Two of these cheeks stand in a quadcopter's nose. Each holds one side of the flight camera and also props the upper deck. Work from the camera's axis at the cheek's mid-thickness, x rearward, y up.

The lower deck's face is at y = −14.5, with M3 screws at x = −10.5 and 2.5 that enter 4.3 and 5.5 mm. The upper deck's face is at y = 13.5; its M3 screw at x = −1.8 enters only 3.8 mm.

A soft plug carries the camera. It has four lobes 90° apart, about 8.5 mm wide and reaching 10.5 mm from the axis, with valleys at about 8 mm. One lobe points rearward and 25° down. The plug suits a 4 mm thick wall and must not turn. Its brim, 0.75 mm thick, follows the lobes out to 11.1 mm from the axis and bears on the wall's inner face. The camera's side lies 3.5 mm inward of the mid-plane.

Each cheek carries 4 N from a camera on the deck, and takes nose-first crashes of an 800 g aircraft. Outdoor use. Make 10,000 a year, one shape for left and right.

Only 3.8 mm of M3 thread holds the upper deck, too little for a plastic to keep through crashes, so the cheek is metal. At 10,000 a year its lobed window and changing thickness suit a die casting in A380.

The web is 4 mm, as the plug wants. Head and foot thicken to 5.6 mm, which leaves 1.3 mm beside each thread at the face and still clears the camera by 0.7 mm. The die parts at mid-thickness, so the piece is symmetrical and serves both sides. The outside has 2° of draft and the window 4°. Where head and foot rise above the web, the window has a 0.8 mm rebate for the plug's brim.

The casting carries 0.5 mm of stock on head and foot. Both are milled to the 28 mm height, then drilled and tapped. The upper hole and the rear one in the foot run out into the window, and are deburred there so that they don't cut the plug. The leading edge has a 1.5 mm bevel at head and foot, of which the thinner web keeps 0.7 mm. Paint protects it outdoors, with the threads plugged.

The model, in CadQuery:

```python
"""Side plate."""

import math
import cadquery as cq

PLATE_T = 2.5
ARM_T = 5.5
FOOT_H = 10
SHORT_STANDOFF = 20
LONG_STANDOFF = SHORT_STANDOFF + PLATE_T + ARM_T
ARM_Z = FOOT_H
MIDDLE_Z = ARM_Z + ARM_T
BAY_Z = MIDDLE_Z + PLATE_T
TOP_Z = BAY_Z + SHORT_STANDOFF
M3 = 3
M3_PITCH = 0.5
M3_CORE = M3 - M3_PITCH
NOSE_POST = (13, -65.8)
CAMERA_Y, CAMERA_Z = -64, ARM_Z + 14.5
SIDE_LOW, SIDE_HIGH = ARM_Z - CAMERA_Z, TOP_Z - CAMERA_Z
SIDE_WEB, SIDE_T = 4, 5.6
SIDE_RAMPS = [(SIDE_LOW + 2.5, SIDE_LOW + 6), (SIDE_HIGH - 2.5, SIDE_HIGH - 6)]  # from full thickness to the web
SIDE_EDGE = [(-6.5, SIDE_HIGH, 0), (-16.5, -5, 18), (-15, SIDE_LOW, 0)]
SIDE_OUTLINE = [*SIDE_EDGE, (6.5, SIDE_LOW, 0), (9.5, -7.5, 5), (15.4, 1, 4), (15.4, SIDE_HIGH, 0)]
SIDE_BEVEL = 1.5  # of the leading edge, at full thickness
SIDE_DRAFT, WINDOW_DRAFT = 2, 4  # from the parting in the middle of its thickness
SIDE_STOCK = 0.5  # milled off the casting's head and foot
LOBE_R, LOBE_LEAN = 10.7, 25  # the window's four lobes key the insert
LOBE = [(9.9, -3.8, 2.2), (LOBE_R, 0, 8), (9.9, 3.8, 2.2), (5.6, 5.6, 2)]
REBATE = 0.8  # round the window, where foot and head stand above the web
SIDE_FOOT_HOLES = (-10.5, 2.5)
SIDE_HOLES = [  # x, the face that it enters, depth of the M3 thread and of the drill; the first and the last run out into the window
    (NOSE_POST[1] - CAMERA_Y, SIDE_HIGH, 7.5, 8.5), (SIDE_FOOT_HOLES[0], SIDE_LOW, 5.2, 6.2), (SIDE_FOOT_HOLES[1], SIDE_LOW, 8.5, 9.5)]


def rounded(corners):
    """A flat shape through corners (x, y, radius)."""
    shape = cq.Face.makeFromWires(cq.Wire.makePolygon([cq.Vector(x, y, 0) for x, y, _ in corners], close=True))
    for x, y, radius in corners:
        if radius:
            corner = min(shape.Vertices(), key=lambda v: math.hypot(v.X - x, v.Y - y))
            shape = shape.fillet2D(radius, [corner])
    return shape.outerWire()


def lobes(grown=0):
    turns = [(1, 0), (0, 1), (-1, 0), (0, -1)]
    outline = rounded([(c * x - s * y, s * x + c * y, r) for c, s in turns for x, y, r in LOBE])
    return outline.offset2D(grown)[0] if grown else outline


def side_casting(stock):
    """The side plate as it leaves the die, with stock on its head and its foot."""
    (foot, foot_web), (head, head_web) = SIDE_RAMPS
    web, full = SIDE_WEB / 2, SIDE_T / 2
    corners = []
    for before, (x, y, r), after in zip([SIDE_OUTLINE[-1], *SIDE_OUTLINE], SIDE_OUTLINE, [*SIDE_OUTLINE[1:], SIDE_OUTLINE[0]]):
        if y in (SIDE_LOW, SIDE_HIGH):
            along, rise = after if before[1] == y else before, math.copysign(stock, y)
            x, y = x + rise * (x - along[0]) / (y - along[1]), y + rise
        corners.append((x, y, r))
    casting = (
        cq.Workplane("XY").add(rounded(corners)).toPending().extrude(full, taper=SIDE_DRAFT)
        .faces(">Z").edges()
        .filter(lambda e: e.Center().x < SIDE_EDGE[0][0] and e.BoundingBox().ylen > 1)
        .chamfer(SIDE_BEVEL)
    )
    casting = casting.cut(
        cq.Workplane("YZ")
        .polyline([(foot, full), (foot_web, web), (head_web, web), (head, full)]).close()
        .extrude(LONG_STANDOFF, both=True)
    )
    for z, grown in ((0, 0), (web, REBATE)):
        height = full - z
        outline = lobes(grown)
        opening = outline.offset2D(height * math.tan(math.radians(WINDOW_DRAFT)), "intersection")[0]
        window = cq.Solid.makeLoft([outline, opening.translate(cq.Vector(0, 0, height))], True)
        casting = casting.cut(
            cq.Workplane(obj=window).rotate((0, 0, 0), (0, 0, 1), -LOBE_LEAN).translate((0, 0, z))
        )
    return casting.mirror("XY", union=True)


plate = side_casting(SIDE_STOCK).intersect(
    cq.Workplane("XY")
    .box(2 * LONG_STANDOFF, LONG_STANDOFF, 2 * SIDE_T, centered=(True, False, True))
    .translate((0, SIDE_LOW, 0))
)
for x, face, thread, drill in SIDE_HOLES:
    entry = cq.Plane(origin=(x, face, 0), xDir=(1, 0, 0), normal=(0, face, 0))
    plate = plate.cut(cq.Workplane(entry).circle(M3 / 2).extrude(-thread))
    plate = plate.cut(cq.Workplane(entry).circle(M3_CORE / 2).extrude(-drill))

result = plate
```
